A drone's control surfaces are hollow, of 0.8 mm ABS sheet, and turn on a 2 mm steel wire. Where the sheet is notched for a hinge lug or a control horn, something on each side of the notch must carry the wire. Sizes are from the wire's axis.

- Inside of the sheet: a nose of 2.0 mm radius round the wire, a flat floor 9.2 mm below it, and a top that falls aft at about 12.5°. Below the nose the front slopes down and aft at about 58°, to a bend of 1.5 mm inner radius that meets the floor 4.15 mm aft.
- The sheet's halves meet 51 mm aft.
- Lug notches reach 5 mm aft, horn notches 21 mm.
- A horn is bonded between its pair. A stalled servo puts 91 N and 2 N m on that pair.
- The wire must turn freely and can be drawn out.
- 40 in each aircraft, 2,400 a year.

The thin sheet cannot bear a wire on its edge, so each side of a notch gets a small rib with a hole. A pair shares 91 N, or 46 N each. On a 2 mm wire and a 2 mm rib that is 11 MPa, which is easy for 6061 aluminium but would wear plastic.

At 2,400 a year, one profile for every place keeps it cheap: laser-cut from 2 mm sheet, tumbled, then drilled in a jig, as the wire's hole has to be round. At 2.1 mm it leaves 0.1 mm for the wire to turn and slide.

The outline fills the sheet's inside with 0.05 mm of glue all round. It runs 30 mm aft, 9 mm past the end of the deepest notch. There it ties the top and floor together behind the cut, and it has length to pass the horn's torque into the skin.

The model, in CadQuery:

```python
"""Knuckle. A nose rib, bonded into the skin beside a notch, with the wire's bearing"""

import math
import cadquery as cq

BOND = 0.05
SURFACE_CHORD = 58
SURFACE_DEEP = 10
SURFACE_NOSE = 2.8
SURFACE_BEVEL = 3.2
SURFACE_WALL = 0.8
SURFACE_LAP, SURFACE_BEND = 7, 1.5  # the skin's two edges are cemented over this width; the inner radius of its small bends
KNUCKLE, KNUCKLE_END, KNUCKLE_BORE = 2, 30, 2.1  # ribs on both sides of each lug and horn, which carry the wire


def surface_bends():
    """The skin's chin, nose and lap: centre, radius of its middle (negative where it bends outward), and the angle of its outward normal before and after."""
    small, floor = SURFACE_BEND + SURFACE_WALL / 2, SURFACE_WALL / 2 - SURFACE_DEEP
    circles = [
        (cq.Vector(SURFACE_BEVEL + small / 2, floor + small), small),
        (cq.Vector(0, 0), SURFACE_NOSE - SURFACE_WALL / 2),
        (cq.Vector(SURFACE_CHORD - SURFACE_LAP, floor + SURFACE_WALL + BOND + small), -small),
    ]
    tangents = [
        math.degrees(math.atan2((b - a).y, (b - a).x) + math.acos((r - s) / (b - a).Length))
        for (a, r), (b, s) in zip(circles, circles[1:])
    ]
    normals = [270, *tangents, 90]
    return [(*circle, *turn) for circle, turn in zip(circles, zip(normals, normals[1:]))]


def surface_nose(end, out=-SURFACE_WALL / 2 - BOND):
    """The room in the skin as far aft as end."""
    def at(centre, r, angle):
        a = math.radians(angle)
        return (centre.x + (r + out) * math.cos(a), centre.y + (r + out) * math.sin(a))

    chin, nose, lap = [
        [at(centre, r, angle) for angle in (a, (a + b) / 2, b)]
        for centre, r, a, b in surface_bends()
    ]
    room = (
        cq.Workplane("YZ")
        .moveTo(*chin[0])
        .threePointArc(chin[1], chin[2])
        .lineTo(*nose[0])
        .threePointArc(nose[1], nose[2])
        .lineTo(*lap[0])
        .close()
        .extrude(KNUCKLE / 2, both=True)
    )
    aft = (
        cq.Workplane("YZ")
        .center(end + SURFACE_CHORD / 2, 0)
        .rect(SURFACE_CHORD, SURFACE_CHORD)
        .extrude(KNUCKLE, both=True)
    )
    return room.cut(aft)


bore = cq.Workplane("YZ").circle(KNUCKLE_BORE / 2).extrude(KNUCKLE, both=True)
rib = surface_nose(KNUCKLE_END).cut(bore)

result = rib
```
